Two rockers in a toy lizard must swing against each other, 14.5 degrees each way at 4 Hz. Your part connects them.

With x left and y to the tail from the fan axis, and z up from the floor, the rockers pivot at (0,−67) and (0,60). Their ABS pins, 3.4 mm across, stand at (−8,−67) and (8,60), on faces at z = 17.6, under 5 mm caps at z = 19.

The fan motor, 8.5 mm across, stands upright on the origin and blocks the straight line. Round it an air chimney ends at z = 17.5; its rim is 13.7 mm across inside and 15.5 mm outside. A post of the shell can come down at (−0.9,−10.5) to z = 20.9. Left of the motor a second bar slides 2 mm each way along y; its near edge is at x = 7.4, and it reaches from z = 17.7 to 20.7. Elsewhere the space along the pins' line and round the motor is free up to z = 21.

A jammed leg puts up to 20 N on the part, in push or pull. Yearly need: 100,000.

Push is the hard case: the pins are 128 mm apart. I use acetal, moulded, for its stiffness and its low friction on the ABS pins. The bar is 3.4 by 1.2 mm with a rib 1.2 mm wide on its back, 3 mm high in all.

Free over its whole length it would still buckle at π² × 2,700 × 4.2/128² = 7 N. So its middle is stayed. A ring, 11 mm wide and 15 mm long inside, passes round the motor and leaves room for the stroke. The chimney's rim supports it from below and the shell's post from above, each 0.2 mm clear. Over half the length the same sum gives about 27 N.

Sideways it can bow about 1.2 mm to the right before the ring leans on the motor's can. To the left it can bow only 0.5 mm, since the ring is 13.8 mm wide outside and there leans on the sliding bar. I accept that for a jam.

The eyes are 5.6 mm across with 3.6 mm holes. The rib ends before the caps.

The model, in CadQuery:

```python
"""Link. A rib on its back keeps it from buckling. Its ring passes round the fan motor, where the chimney and a peg of the shell stay its middle."""

import math
import cadquery as cq

PLAY = 0.2  # across a moulded pivot
FLOAT = 0.1  # at each end of a pivot
WASHER_D = 5
SHOULDER_Y = -67
HIP_Y = 60
THROW = 2
LEVER = 8
PIN_D = 3.4
YOKE_Z1 = 17.6
LINK_T, LINK_W, LINK_RIB, EYE_D = 1.2, 3.4, 1.8, 5.6
RING_D = 11
RING_WALL = 1.4
LINK_Z = YOKE_Z1 + FLOAT

ends = [(-LEVER, SHOULDER_Y), (LEVER, HIP_Y)]
middle = (0, (SHOULDER_Y + HIP_Y) / 2)
span = math.dist(*ends)
angle = math.degrees(math.atan2(HIP_Y - SHOULDER_Y, 2 * LEVER))
ring_outer = RING_D + 2 * RING_WALL

base = cq.Workplane("XY", origin=(0, 0, LINK_Z))
link = base.slot2D(2 * THROW + ring_outer, ring_outer, 90).extrude(LINK_T + LINK_RIB)
for wide, short, high in ((LINK_W, 0, LINK_T), (LINK_T, WASHER_D / 2 + 1, LINK_T + LINK_RIB)):
    link = link.union(
        base.pushPoints([middle]).slot2D(span - 2 * short + wide, wide, angle).extrude(high)
    )
link = (
    link.cut(base.slot2D(2 * THROW + RING_D, RING_D, 90).extrude(LINK_T + LINK_RIB))
    .union(base.pushPoints(ends).circle(EYE_D / 2).extrude(LINK_T))
    .cut(base.pushPoints(ends).circle((PIN_D + PLAY) / 2).extrude(LINK_T))
)

result = link
```
